A friction brake calms the sideways swing of a log grab. Springs press this piece, with a friction lining on it, against a turning disc. All sizes are from the brake's axis.

- Lining: a ring 80 x 44 mm, bonded to one face.
- Disc spring: its 80 mm outer edge rests on the other face with 6.6 kN.
- Two fixed posts, 18 mm across, stand parallel to the axis at ±50 mm. They guide the piece and hold it against turning.
- A pin head, 40 mm across, turns in the middle and must not touch.
- Torque on this lining: 80 Nm, either way.
- It must follow 2 mm of wear without sticking.
- Nothing may reach beyond a 65 mm radius.
- Outdoors; 150 a year.

The piece must slide along the axis yet not turn, and the posts allow both. Two 18.3 mm holes run on them with 0.3 mm of play. The torque puts 80 Nm / 0.1 m = 800 N on each post, only about 9 MPa on a 5 mm edge.

The spring presses on the lining's rim, 8 mm outside the mean radius of 32 mm at which the lining pushes back, and so tries to dish the plate. The ring takes 6.6 kN x 8 mm / 2π = 8.4 Nm, at most about 140 MPa at the bore against a yield of 355 MPa, so 5 mm of S355 is enough to back it. A new lining bears hardest at its rim until it has worn in. The middle is a disc of 42 mm radius, 2 mm more than lining and spring. Two ears of 13 mm radius reach out to the posts, joined by tangents, and end at 63 mm. The 44 mm bore matches the lining's and clears the pin head by 2 mm all round.

Laser cutting gives the whole shape. Paint keeps rust off, but the lining's seat and the sliding holes are masked.

The model, in CadQuery:

```python
"""Pressure plate. Slides on the two posts as the brake wears, and leads its lining's torque into them."""

from math import acos, cos, sin
import cadquery as cq

LINING_BORE = 44
PRESSURE_T = 5
BRAKE_PLATE_R = 42
BRAKE_SCREW_Z = 50
BRAKE_EAR_R = 13
SPACER_D, SPACER_PLAY = 18, 0.3


def lozenge():
    """The plate's outline: a disc with two ears."""
    spread = acos((BRAKE_PLATE_R - BRAKE_EAR_R) / BRAKE_SCREW_Z)
    # where the tangents touch the disc and the ear
    disc_x, disc_y = BRAKE_PLATE_R * sin(spread), BRAKE_PLATE_R * cos(spread)
    ear_x, ear_y = BRAKE_EAR_R * sin(spread), BRAKE_SCREW_Z + BRAKE_EAR_R * cos(spread)
    tip = BRAKE_SCREW_Z + BRAKE_EAR_R
    return (
        cq.Workplane("XY")
        .moveTo(disc_x, -disc_y)
        .threePointArc((BRAKE_PLATE_R, 0), (disc_x, disc_y))
        .lineTo(ear_x, ear_y)
        .threePointArc((0, tip), (-ear_x, ear_y))
        .lineTo(-disc_x, disc_y)
        .threePointArc((-BRAKE_PLATE_R, 0), (-disc_x, -disc_y))
        .lineTo(-ear_x, -ear_y)
        .threePointArc((0, -tip), (ear_x, -ear_y))
        .close()
    )


t = PRESSURE_T
bore = LINING_BORE
ear_hole = SPACER_D + SPACER_PLAY

plate = (
    lozenge()
    .extrude(t)
    .faces(">Z")
    .workplane(origin=(0, 0, 0))
    .hole(bore)
    .faces(">Z")
    .workplane(origin=(0, 0, 0))
    .pushPoints([(0, -BRAKE_SCREW_Z), (0, BRAKE_SCREW_Z)])
    .hole(ear_hole)
)

result = plate
```
